- This nut rides on the upright table of a probe positioner and lifts it along a screw that stands on a fixed pad.
- Datum: underside of the table's bracket arm. The arm is 5 mm thick, with a smooth 6 mm bore.
- Screw: stainless, M4 × 0.3, left-hand, at most 0.005 mm of play.
- The loaded table's weight and its springs press the arm down on the nut with up to 28 N.
- Below: at the lowest setting a fixed plate lies 3 mm under the arm.
- Above: at the top of travel the screw's 7 mm collar must seat on the nut. A knob surrounds the collar; its rim, with a 7.5 mm mouth, hangs 0.5 mm lower than the collar and must not touch the arm.
- Clean room, light grease. 400 a year.

The arm rests on the nut, so the nut has a flange under the arm: 8 mm across and 1 mm thick. The 28 N goes through metal, and the adhesive only keeps the nut from turning. The flange stays 2 mm above the fixed plate.

The body is 5.94 mm across and bonded into the 6 mm bore. Its wall is only 1 mm, and a press fit would close the thread.

It stands 1 mm proud of the arm. The knob's hollow rim can then pass around it, and the collar seats with 0.5 mm left between rim and arm.

That makes 7 mm of thread, 23 turns at 0.3 mm. Brass C360 is turned for it, since it takes so fine a thread cleanly and runs well on stainless steel. Nut and screw are lapped as a pair.

CAD program (OpenSCAD, mm):

```openscad
// Z bushing.

$fn = 96;

lead_in = 0.3;
bond = 0.06;  // play of a bonded seat, on its diameter
z_screw_d = 4;
z_bushing_d = 6;
z_bushing_proud = 1;
z_bushing_flange_d = 8;
z_bushing_flange_h = 1;
z_arm_t = 5;

module bushing() {
    bore_r = z_screw_d / 2;
    flange_r = z_bushing_flange_d / 2;
    body_r = (z_bushing_d - bond) / 2;
    top = z_arm_t + z_bushing_proud;

    rotate_extrude()
        polygon([
            [bore_r, -z_bushing_flange_h],
            [flange_r, -z_bushing_flange_h],
            [flange_r, 0],  // carries the bracket
            [body_r, 0],
            [body_r, top - lead_in],
            [body_r - lead_in, top],
            [bore_r, top]
        ]);
}

bushing();
```
